- Closes an aircraft's wing box where a skin ends, at the root or a splice, and passes the wing's twist from skin to spars.
- Datum: leading edge, y aft, z up.
- Main spar: a channel open aft, web's rear face at y = 203, flanges to y = 240 and 3 thick.
- Rear spar: front face at y = 648.5.
- Skin, 0.5 thick, outer face: below, straight from (110, -36) to (677, -56); above, along lines through (300, 83), (470, 52) and (680, 0), with the first two corners rounded by 650 and 1,400, so straight only at y = 353 to 427 and from 512 aft.
- Twist: 370 N m, flaps down, with a factor of 1.5; the closed section encloses 66,500 mm².
- Cables pass at (280, 20) in a 25 grommet hole.
- 144 a year of this hand.

Twist reaches this rib as shear along its edges: 370,000 / (2 × 66,500) = 2.8 N/mm, or 4.2 with the factor. Over the 445 mm between the spars that makes about 1.9 kN along the lower skin. One rivet in each of two flanges would carry 930 N apiece, too much for 3.2 mm aluminium in 0.5 mm sheet. With three a flange it is about 310 N.

The rib is 0.5 mm 6061-T6, laser-cut and folded. There are two flanges below and two above, placed only where the skin is straight, because the brake can't follow a curve. They start behind the spar's flanges. The rear spar gets two rivets, 18 mm apart, and the main spar one.

Holes of 76, 62 and 44 mm shrink with the section and lighten the web, and a separate 25 mm hole takes the cables' grommet.

The part in CadQuery (millimetres):

```python
"""Wing closing rib left."""

import math
import cadquery as cq

SKIN = 0.5
BEND = 3  # inside radius of a bend, in thicknesses
TAB, TAB_RIVET = 20, 12  # height of a flange and of its rivet line, from the back of the web
RIVET = 3.2
RIVET_PLAY = 0.1
WING_SECTION = [(677, -56), (110, -36, 450), (26, -28, 60), (-4, -10, 22), (6, 28, 52), (62, 66, 200), (150, 85, 270), (300, 83, 650), (470, 52, 1400), (680, 0)]
WING_SPAR_Y = 200
SPAR_WALL = 3
SPAR_FLATS = (0, 6)  # lower, upper
CLOSING_TAB_RIVETS = 3
CLOSING_WEB_RIVETS = (-9, 9)
REAR_WEB, REAR_WALL = -31.5, 1.6
REAR_FLATS = (0, 8)
GROMMET = 25
SETBACK = (BEND + 1) * SKIN + 1  # how far a web's edge lies inside the outer face of its flange

MAIN_TABS = [(0, 255, 425), (0, 455, 625), (7, 358, 424), (8, 520, 630)]  # flat, from y, to y
MAIN_HOLES = [(385, 10, 76), (485, 0, 62), (575, -13, 44)]  # y, z, diameter
CABLE_HOLES = [(280, 20)]  # y, z of the holes for grommets
TOOLING = [(437, 28), (615, -20)]  # y, z of the ribs' tooling holes


def right_of(a, b):
    """The unit vector to the right of the way from a to b."""
    return cq.Vector(b[1] - a[1], a[0] - b[0]).normalized()


def inset(corners, depth):
    """The parallel outline at that depth into the metal."""
    out, last = [], len(corners) - 1
    for k, here in enumerate(corners):
        p = right_of(corners[k - 1], here) if k else right_of(here, corners[1])
        q = right_of(here, corners[k + 1]) if k < last else p
        moved = cq.Vector(*here[:2]) + (p + q) * (depth / (1 + p.dot(q)))
        out.append((moved.x, moved.y, *[max(r - depth, 0) for r in here[2:]]))
    return out


def outline(corners):
    """A closed wire on YZ through the corners, each but the first and last rounded by its radius."""
    wire = cq.Workplane("YZ").moveTo(*corners[0][:2])
    for before, here, after in zip(corners, corners[1:], corners[2:]):
        point, radius = cq.Vector(*here[:2]), here[2]
        angle = right_of(before, here).getAngle(right_of(here, after))
        reach = radius * math.tan(angle / 2)
        start = point + (cq.Vector(*before[:2]) - point).normalized() * reach
        end = point + (cq.Vector(*after[:2]) - point).normalized() * reach
        middle = point + ((start + end) * 0.5 - point).normalized() * (radius / math.cos(angle / 2) - radius)
        wire = wire.lineTo(start.x, start.y).threePointArc((middle.x, middle.y), (end.x, end.y))
    return wire.lineTo(*corners[-1][:2]).close()


def flat_at(k, y, depth=0.0):
    """The point at y on the k-th straight of the section, at that depth under it."""
    a, b = WING_SECTION[k][:2], WING_SECTION[k + 1][:2]
    point = cq.Vector(y, a[1] + (b[1] - a[1]) * (y - a[0]) / (b[0] - a[0])) + right_of(a, b) * depth
    return point.x, point.y


def middle_of(flats, y):
    return round(sum(flat_at(k, y)[1] for k in flats) / 2)


def rivet_hole(at, outward, depth=9):
    """A cutter for a rivet whose head bears at this point and faces outward."""
    outward = cq.Vector(*outward)
    return cq.Solid.makeCylinder((RIVET + RIVET_PLAY) / 2, depth + 3, cq.Vector(*at) - outward * depth, outward)


def flange(a, b):
    """A flange bent up from the web; its outer face runs from a to b."""
    inward = right_of(a, b)
    bend = (BEND + 1) * SKIN
    section = cq.Plane(origin=(0, *a), xDir=(0, inward.x, inward.y), normal=(0, a[0] - b[0], a[1] - b[1]))
    return (
        cq.Workplane(section)
        .moveTo(SETBACK + 1, 0)
        .lineTo(bend, 0)
        .tangentArcPoint((0, bend), relative=False)
        .lineTo(0, TAB)
        .lineTo(SKIN, TAB)
        .lineTo(SKIN, bend)
        .tangentArcPoint((bend, SKIN), relative=False)
        .lineTo(SETBACK + 1, SKIN)
        .close()
        .extrude(-math.dist(a, b))
    )


def spread(start, end, count):
    """The middles of that many equal shares."""
    return [start + (end - start) * (k + 0.5) / count for k in range(count)]


front_y = WING_SPAR_Y + SPAR_WALL
rear_y = round(WING_SECTION[0][0] + 3 + REAR_WEB, 1)
front_z = middle_of(SPAR_FLATS, WING_SPAR_Y)
rear_z = middle_of(REAR_FLATS, rear_y)

# A pierced web on x = 0
result = outline(inset(WING_SECTION, SKIN + SETBACK + 0.5)).extrude(SKIN)
result = result.intersect(
    cq.Workplane("YZ")
    .center((front_y + rear_y) / 2, 0)
    .rect(rear_y - front_y - 2 * SETBACK, 300)
    .extrude(SKIN)
)
holes = MAIN_HOLES + [(*at, GROMMET) for at in CABLE_HOLES] + [(*at, RIVET + RIVET_PLAY) for at in TOOLING]
for y, z, d in holes:
    result = result.cut(cq.Workplane("YZ").moveTo(y, z).circle(d / 2).extrude(SKIN))

# Flanges to the skin and, at the ends, to the spars
for k, y0, y1 in MAIN_TABS:
    if WING_SECTION[k][0] > WING_SECTION[k + 1][0]:
        y0, y1 = y1, y0
    result = result.union(flange(flat_at(k, y0, SKIN), flat_at(k, y1, SKIN)))
result = result.union(flange((front_y, front_z - 28), (front_y, front_z + 28)))
result = result.union(flange((rear_y, rear_z + 18), (rear_y, rear_z - 18)))

# Rivet holes
for k, y0, y1 in MAIN_TABS:
    inward = right_of(WING_SECTION[k], WING_SECTION[k + 1])
    for y in spread(y0, y1, CLOSING_TAB_RIVETS):
        result = result.cut(cq.Workplane(obj=rivet_hole((TAB_RIVET, *flat_at(k, y)), (0, -inward.x, -inward.y))))
result = result.cut(cq.Workplane(obj=rivet_hole((TAB_RIVET, WING_SPAR_Y - SKIN, front_z), (0, -1, 0))))
for z in CLOSING_WEB_RIVETS:
    result = result.cut(cq.Workplane(obj=rivet_hole((TAB_RIVET, rear_y + REAR_WALL, rear_z + z), (0, 1, 0))))
```
